A servo motor's stator is a ring of twelve equal segments, one tooth each, wound singly and then closed. This is the sheet they are stacked from. Datum: motor axis, tooth along x.
- Ring: 116 mm outside, 68 mm bore, 22.4 mm long; a frame is shrunk round it.
- Segments must find each other without clamps.
- A bobbin fills 15.5 mm of tooth length and, with its coil, up to 7.9 mm on each flank.
- One segment, whichever comes to the top, meets a 3 mm radial pin that ends at radius 56.3 and bears 155 N.
- Ten poles, up to 4,000 rpm.
- About 15.4 million sheets a year.

Five pole pairs at 4,000 rpm give 333 Hz, so the sheet is thin: 0.35 mm M270-35A, 64 to a stack. It is blanked from strip that carries its own bonding varnish, so the stack needs no rivets or welds.

The tooth is 10 mm wide. Its flux splits in two at the yoke, which therefore needs 5 mm and has 5.2 at the joints. The yoke's inner edge is flat, at 51 mm, so the bobbin seats squarely.

The shoe is 15.8 mm wide. That leaves a 1.9 mm mouth between neighbours, which is fine because each tooth is wound before the ring closes.

A tongue of 1.2 mm radius on one side fits a groove 0.02 larger on the other and lines the segments up. Every sheet has the 3.05 mm back groove, 2 mm deep, so one die serves all twelve places and the pin's end stays 0.3 clear.

The model, in CadQuery:

```python
"""Stator lamination."""

from math import cos, radians, sin, tan
import cadquery as cq

SLOTS = 12
SHEET = 0.35
STATOR_R = 58
BORE_R = 34
BACK_GROOVE = (3.05, 2)
YOKE_X, SHOE_X, SHOE_HALF, TOOTH_HALF, TONGUE_R, TONGUE_AT = 51, 35.5, 7.9, 5, 1.2, 55.4


def polar(r, angle):
    return r * cos(radians(angle)), r * sin(radians(angle))


def stator_plate(thickness):
    """One tooth with its share of the yoke; tongue and groove join it to its neighbours."""
    half = 180 / SLOTS
    side = [
        (SHOE_X - 4, SHOE_HALF),
        (SHOE_X, SHOE_HALF),
        (SHOE_X, TOOTH_HALF),
        (YOKE_X, TOOTH_HALF),
        (YOKE_X, YOKE_X * tan(radians(half))),
        polar(STATOR_R + 4, half),
    ]
    ring = cq.Workplane("XY").circle(STATOR_R).circle(BORE_R).extrude(thickness)
    tongue = cq.Workplane("XY").pushPoints([polar(TONGUE_AT, half)]).circle(TONGUE_R).extrude(thickness)
    groove = cq.Workplane("XY").pushPoints([polar(TONGUE_AT, -half)]).circle(TONGUE_R + 0.02).extrude(thickness)
    back_groove = (
        cq.Workplane("XY")
        .center(STATOR_R, 0)
        .rect(2 * BACK_GROOVE[1], BACK_GROOVE[0])
        .extrude(thickness)
        .edges("|Z")
        .fillet(0.3)
    )
    # shoe and tooth root corners are rounded
    corners = cq.selectors.BoxSelector(
        (SHOE_X - 0.5, -SHOE_HALF - 0.5, -1), (YOKE_X + 0.5, SHOE_HALF + 0.5, thickness + 1)
    )
    return (
        cq.Workplane("XY")
        .polyline(side + [(x, -y) for x, y in side[::-1]])
        .close()
        .extrude(thickness)
        .edges("|Z")
        .edges(corners)
        .fillet(0.3)
        .intersect(ring)
        .union(tongue)
        .cut(groove)
        .cut(back_groove)
    )


result = stator_plate(SHEET)
```
